- One of three base plates, 120 degrees apart, that join at a hub and carry two drives and a post each; 15 a year.
- Datum: hub axis, x along the plate's centre line, heights from its underside, 1 mm above the table.
- Hub, 74 mm across: rests at height 15, with a 78-degree pocket for the plate, 0.06 mm clear on each side. M5 threads at radius 29, ±15 degrees; 4 mm pin at radius 20, reaching 6 down. A 74 mm clamp disc fills heights 0 to 6.5.
- Post, 18 mm: x = 107.5, stands at height 13, M6 thread in its foot.
- Drives: axes leave the post's centre at ±55 degrees. Each foot is centred 73 along, 44 long, and reaches 30 toward the rim and 28 the other way. From that centre (along, rimward): 4.5 mm holes (±6, 25); M4 threads (±7.5, -12); 4 mm pin holes (±18, 22).
- Two rubber feet, 12 x 6, M3 screws.
- Load: 26.5 N m at the hub.
- Mill: 400 x 300 mm.

The plate must hold two drives in exact places and pass a hand's push from hub to table. I mill it from 15 mm 6061 plate, 193 x 256 mm, which fits the mill.

The drives' feet reach 34 degrees from the centre line and 196 mm from the hub axis, so the pocket's 39 degrees a side, kept out to a 205 mm radius, cover them. The rubber feet stand near the rim, at radius 188, for a wide stance. Recesses 5 mm deep leave the plate 1 mm off the table.

A channel 6.5 mm deep runs along the underside. With a round rebate at the tip it takes the clamp disc, and it hides the post screw's 6 mm head. The tip is left 8.5 mm thick. Across its two screw holes 34 mm of width is left, so even the full load there gives only 26,500 / 414 = 64 MPa, well below yield.

Reamed holes place hub and drives; the screws only clamp. About the hub's single pin the plate can still turn until it meets a side of the pocket, 21 mm from the pin's foot on that side. At the drives, 142 mm from the pin, that is 0.06 x 142 / 21 = 0.4 mm either way, too much for exact places. So turn all three plates the same way against their pockets before tightening the hub's screws: the drives then keep their places to one another. Two screws of each drive come from above and two from below.

The part in build123d (millimetres):

```python
"""Sector plate."""

import math
from build123d import *

LEAD_IN = 0.4  # chamfer on reamed holes
SLIP = 0.03
STOCK_PLAY = 0.1
PRESS = 0.02  # interference of a pressed pin
PITCH = {2: 0.4, 2.5: 0.45, 3: 0.5, 4: 0.7, 5: 0.8, 6: 1}
TAP_DRILL = {2: 1.6, 2.5: 2.05, 3: 2.5, 4: 3.3, 5: 4.2, 6: 5}
CLEAR = {2: 2.2, 2.5: 2.9, 3: 3.4, 4: 4.5, 5: 5.5, 6: 6.6}
COUNTERBORE = {3: 6, 4: 7.5, 5: 9.5}
POINT = 0.3  # length of a 118 degree drill's point, in diameters
REAM_STOCK, REAM_RUNOUT = 0.2, 1
DOWEL_D = 4
SECTOR_R, SECTOR_T, SECTOR_HALF, SECTOR_CORNER = 205, 15, 39, 2
CHANNEL_W, CHANNEL_H = 42, 6.5
SECTOR_TIP, HUB_REBATE_R = 12, 37.5
FOOT_R, FOOT_ANGLE, FOOT_RECESS_D, FOOT_RECESS_H, FOOT_TAP = 188, 34, 13, 5, 5
TIP_SCREW_R = 29
TIP_SCREW_ANGLE = 15
TIP_DOWEL_R = 20
POST_D, POST_R = 18, 107.5
POST_RECESS = 2
DRIVE_SPLAY = 55
CRADLE_U = 73
CRADLE_TOP_SCREWS = [(-6, 25), (6, 25)]
CRADLE_TAP = 8.5
CRADLE_LOW_SCREWS, CRADLE_LOW_SINK = [(-7.5, -12), (7.5, -12)], 6
CRADLE_DOWELS, CRADLE_DOWEL_H = [(-18, 22), (18, 22)], 6.5
DOWN = (Align.CENTER, Align.CENTER, Align.MAX)


def polar(r, angle):
    return r * math.cos(math.radians(angle)), r * math.sin(math.radians(angle))


def facing(at, way=(0, 0, 1)):
    """A place on a face whose outward normal is way."""
    return Location(Plane(origin=at, z_dir=way))


def on(points, z, way=1):
    """Places on the level face at z, which looks up (1) or down (-1)."""
    return [facing((x, y, z), (0, 0, way)) for x, y in points]


def bore(d, depth):
    Cylinder(d / 2, depth, align=DOWN, mode=Mode.SUBTRACT)


def drilled(d, depth):
    bore(d, depth)
    with Locations((0, 0, -depth)):
        Cone(0, d / 2, POINT * d, align=DOWN, mode=Mode.SUBTRACT)


def under_tap(d, depth):
    return depth + 2 * PITCH[d]


def under_reamer(d):
    return round(d - REAM_STOCK, 1)


def tapped(d, depth):
    drilled(TAP_DRILL[d], under_tap(d, depth))
    bore(d, depth)


def reamed(d, depth):
    drilled(under_reamer(d), depth + REAM_RUNOUT)
    bore(d, depth)
    countersunk(d + 2 * LEAD_IN)


def countersunk(d):
    Cone(0, d / 2, d / 2, align=DOWN, mode=Mode.SUBTRACT)


def on_sector(u, v, hand):
    """The plate's x and y of a point u along a drive's axis from the post and v toward the rim; hand is the drive's side, 1 or -1."""
    c, s = polar(1, DRIVE_SPLAY)
    return POST_R + u * c + v * s, hand * (u * s - v * c)


def under_cradles(points):
    return [on_sector(CRADLE_U + x, v, hand) for hand in (1, -1) for x, v in points]


TIP_SCREWS = [polar(TIP_SCREW_R, side * TIP_SCREW_ANGLE) for side in (1, -1)]
FEET = [polar(FOOT_R, side * FOOT_ANGLE) for side in (1, -1)]


def sector_outline():
    with BuildSketch() as outline:
        with BuildLine():
            tip = SECTOR_TIP * math.tan(math.radians(SECTOR_HALF))
            Polyline(polar(SECTOR_R, SECTOR_HALF), (SECTOR_TIP, tip), (SECTOR_TIP, -tip), polar(SECTOR_R, -SECTOR_HALF))
            CenterArc((0, 0), SECTOR_R, -SECTOR_HALF, 2 * SECTOR_HALF)
        make_face()
        fillet(outline.vertices(), SECTOR_CORNER)
    return outline.sketch


with BuildPart() as plate:
    extrude(sector_outline(), SECTOR_T)
    with BuildSketch():  # channel, and room for the clamp disc
        Rectangle(2 * SECTOR_R + 2, CHANNEL_W)
        Circle(HUB_REBATE_R)
    extrude(amount=CHANNEL_H, mode=Mode.SUBTRACT)
    with Locations(*on(TIP_SCREWS, SECTOR_T)):
        bore(CLEAR[5], SECTOR_T)
    with Locations((TIP_DOWEL_R, 0, SECTOR_T)):
        reamed(DOWEL_D + SLIP, SECTOR_T)
    with Locations((POST_R, 0, SECTOR_T)):
        bore(POST_D + STOCK_PLAY, POST_RECESS)
        bore(CLEAR[6], SECTOR_T)
    with Locations(*on(under_cradles(CRADLE_TOP_SCREWS), SECTOR_T)):
        tapped(4, CRADLE_TAP)
    with Locations(*on(under_cradles(CRADLE_DOWELS), SECTOR_T)):
        reamed(DOWEL_D - PRESS, CRADLE_DOWEL_H)
    with Locations(*on(under_cradles(CRADLE_LOW_SCREWS), 0, -1)):
        bore(CLEAR[4], SECTOR_T)
        bore(COUNTERBORE[4], CRADLE_LOW_SINK)
    with Locations(*on(FEET, 0, -1)):
        bore(FOOT_RECESS_D, FOOT_RECESS_H)
    with Locations(*on(FEET, FOOT_RECESS_H, -1)):
        tapped(3, FOOT_TAP)

result = plate.part
```
